- Bearing housing for the upright column of a truck's hand tiller, hung under the deck.
- Datum: column axis, at the deck plate's underside; z up.
- Deck plate: 8 mm thick, bore 56.3, four countersunk M6 from above on a 74 circle, at 45° and 135° to either side of the forward direction.
- Column: 40 mm journal in two flanged bushes, 46 outside, 17 long below their flanges. The upper flange lies at z = 8, the lower at z = -62.
- Angle sensor: hangs below on two M6 standoffs, on the same 74 circle, at ±45° from the forward direction.
- Load: someone leans on the grips with 300 N, about 670 above the middle of the bushes.
- The column swings 160° in all, by hand. Dry, indoors.
- 60 a year.

A leaning operator puts 300 N x 670 mm = 200 N m into this housing. The bushes' centres are 53 apart, so each takes about 3.8 kN, near 5.6 MPa on its bronze.

What matters is that the two bushes line up, or the column binds. The hub is therefore one turned piece, with a single 46 mm bore straight through, both seats bored in one chucking.

A 56 mm spigot, 8 high, fills the deck plate's thickness and enters its bore with 0.15 to spare all round; the countersunk heads then centre the hub and clamp it. The body is 90 in diameter, which leaves 5 mm outside the M6 threads. They are 15 deep from above and 13 deep from below. Though they share a circle, they never meet in the 62 mm of length.

Aluminium 6061 turns quickly and is light to hold up while screwing.

CAD program (build123d, mm):

```python
"""Tiller hub. Here z counts from the floor: the deck plate's underside, the brief's datum, is at z = 832."""

import math
from build123d import *

UP = (0, 0, 1)
DOWN = (0, 0, -1)
FORE = (1, 0, 0)
SIDES = (-1, 1)
PITCH = {3: 0.5, 4: 0.7, 5: 0.8, 6: 1, 8: 1.25, 10: 1.5, 12: 1.75, 14: 2}  # ISO 261, coarse


def polar(r, degrees, centre=(0, 0)):
    return centre[0] + r * math.cos(math.radians(degrees)), centre[1] + r * math.sin(math.radians(degrees))


def circle_of(count, diameter, start=0):
    return [polar(diameter / 2, start + 360 * k / count) for k in range(count)]


DECK_Z = 840
HEAD_T = 8
HEAD_Z = DECK_Z - HEAD_T
BUSH_D = 46
HUB_D = 90
HUB_SPIGOT = 56
HUB_Z = 770
HUB_BOLT_R = 37
HUB_BOLTS = circle_of(4, 2 * HUB_BOLT_R, 45)
SENSOR_POSTS = [polar(HUB_BOLT_R, s * 45) for s in SIDES]


def at(point, way=UP, turn=0):
    """A place whose z points along way; its y is up if it lies on its side."""
    across = Vector(FORE) if abs(way[2]) > 0.9 else Vector(UP).cross(Vector(way))
    return Plane(point, x_dir=across, z_dir=way).location * Rot(0, 0, turn)


def outline(plane, *corners):
    """A sketch through corners (u, v); a third number rounds the corner, or chamfers it if negative."""
    if sum(a[0] * b[1] - b[0] * a[1] for a, b in zip(corners, corners[1:] + corners[:1])) < 0:
        corners = corners[::-1]
    runs = []
    for before, corner, after in zip(corners[-1:] + corners[:-1], corners, corners[1:] + corners[:1]):
        p, r = Vector(corner[:2]), corner[2] if len(corner) > 2 else 0
        a, b = (Vector(before[:2]) - p).normalized(), (Vector(after[:2]) - p).normalized()
        half = math.radians(a.get_angle(b)) / 2
        if r > 0:
            runs.append((p + a * r / math.tan(half), p + (a + b).normalized() * (r / math.sin(half) - r), p + b * r / math.tan(half)))
        else:
            runs.append((p - a * r, p - b * r) if r else (p,))
    with BuildSketch(plane) as sketch:
        with BuildLine():
            for run, following in zip(runs, runs[1:] + runs[:1]):
                if len(run) > 1:
                    ThreePointArc(*run) if len(run) == 3 else Line(*run)
                if (run[-1] - following[0]).length > 1e-6:
                    Line(run[-1], following[0])
        make_face()
    return sketch.sketch


def half_section(*corners):
    """The sketch (radius, z) of a turned piece."""
    return outline(Plane.XZ, *corners)


def on_z(z, points):
    return [(u, v, z) for u, v in points]


def boss(d, points, way, length, mode=Mode.ADD):
    with Locations(*[at(p, way) for p in points]):
        Cylinder(d / 2, length, align=(Align.CENTER, Align.CENTER, Align.MIN), mode=mode)


def drill(d, points, way, depth):
    boss(d, points, way, depth, Mode.SUBTRACT)


def tap(d, points, way, depth):
    """Blind threads, with the core drilled three pitches deeper."""
    drill(d, points, way, depth)
    drill(round(d - PITCH[d] + 0.01, 1), points, way, depth + 3 * PITCH[d])


with BuildPart() as hub:
    revolve(half_section((BUSH_D / 2, HUB_Z, -0.5), (HUB_D / 2, HUB_Z, -1), (HUB_D / 2, HEAD_Z, -1), (HUB_SPIGOT / 2, HEAD_Z), (HUB_SPIGOT / 2, DECK_Z, -1), (BUSH_D / 2, DECK_Z, -0.5)), Axis.Z)
    tap(6, on_z(HEAD_Z, HUB_BOLTS), DOWN, 15)
    tap(6, on_z(HUB_Z, SENSOR_POSTS), UP, 13)

result = hub.part
```
